An operator reads the size setting of a boring head from this piece, in steps of 0.01 mm on the bore's diameter; one turn of the setting screw changes the diameter by 1 mm. It is fixed on the screw's end, a seat 11.025 mm across and 4.5 mm long in front of a shoulder, which is the datum. A 6 mm hexagon key must pass through to the screw, so the dial itself carries no torque. The body around it has a recess 28 mm across, with a floor 0.6 mm behind the shoulder and a mouth 3 mm in front; an index line runs outward from the recess's edge. There is room for 13 mm in front of the shoulder. Coolant and oily hands reach it daily, and it must come off for service. 2,000 a year.

One turn is 1 mm, so the dial has 100 divisions. At 27.6 mm across, which leaves 0.2 mm all round in the recess, the lines stand π × 27.6 / 100 = 0.87 mm apart and can be read by eye.

The rim is 3 mm thick and ends flush with the recess's mouth, next to the index line. From there a cone rises to a 13 mm face, 7 mm from the shoulder, and tilts the lines towards the operator. They are 0.15 mm deep along the axis, which is 0.13 mm square to the cone, and longer at every fifth and tenth.

I turn it from 42CrMo4 bar that is tempered as sold, engrave and grind it, and give it satin chrome against coolant and glare.

The 11 mm bore is a press fit, 5.5 mm deep. That leaves a 1 mm gap beyond the screw's end, where a puller can grip behind the edge of the 8 mm key hole.

CAD program (FreeCAD, mm):

```python
"""Dial."""

import FreeCAD as App
import Part
from FreeCAD import Vector

BREAK = 0.5
DIAL_D, DIAL_FACE_D, DIAL_RIM, DIAL_H, DIAL_HOLE_D = 27.6, 13, 3, 7, 8
DIAL_SLOPE = (DIAL_H - DIAL_RIM) / ((DIAL_D - DIAL_FACE_D) / 2)
TICKS, TICK_DEPTH = 100, 0.15
TICK_LENGTHS = (3.2, 1.8, 1.8, 1.8, 1.8, 2.5, 1.8, 1.8, 1.8, 1.8)
SEAT_D = 11
SEAT_L = 5.5


def engraved_line(start, end):
    """A V groove whose root runs in the XZ plane; its angle is 90 degrees as seen along X."""
    root = Vector(start[0], 0, start[1])
    vee = Part.makePolygon([root, root + Vector(0, 0.3, 0.3), root + Vector(0, -0.3, 0.3), root])
    return Part.Face(vee).extrude(Vector(end[0], 0, end[1]) - root)


def tick_root(radius):
    return radius, DIAL_RIM + (DIAL_D / 2 - radius) * DIAL_SLOPE - TICK_DEPTH


dial = Part.makeCylinder(DIAL_D / 2, DIAL_RIM)
dial = dial.fuse(Part.makeCone(DIAL_D / 2, DIAL_FACE_D / 2, DIAL_H - DIAL_RIM, Vector(0, 0, DIAL_RIM)))
dial = dial.removeSplitter()
dial = dial.cut(Part.makeCylinder(SEAT_D / 2, SEAT_L))
dial = dial.cut(Part.makeCylinder(DIAL_HOLE_D / 2, DIAL_H))

ticks = []
for i, length in enumerate(TICK_LENGTHS):
    tick = engraved_line(tick_root(DIAL_D / 2 - length), tick_root(DIAL_D / 2 + BREAK))
    for j in range(i, TICKS, len(TICK_LENGTHS)):
        ticks.append(tick.rotated(Vector(0, 0, 0), Vector(0, 0, 1), j * 360 / TICKS))

result = dial.cut(ticks)
Part.show(result)
```
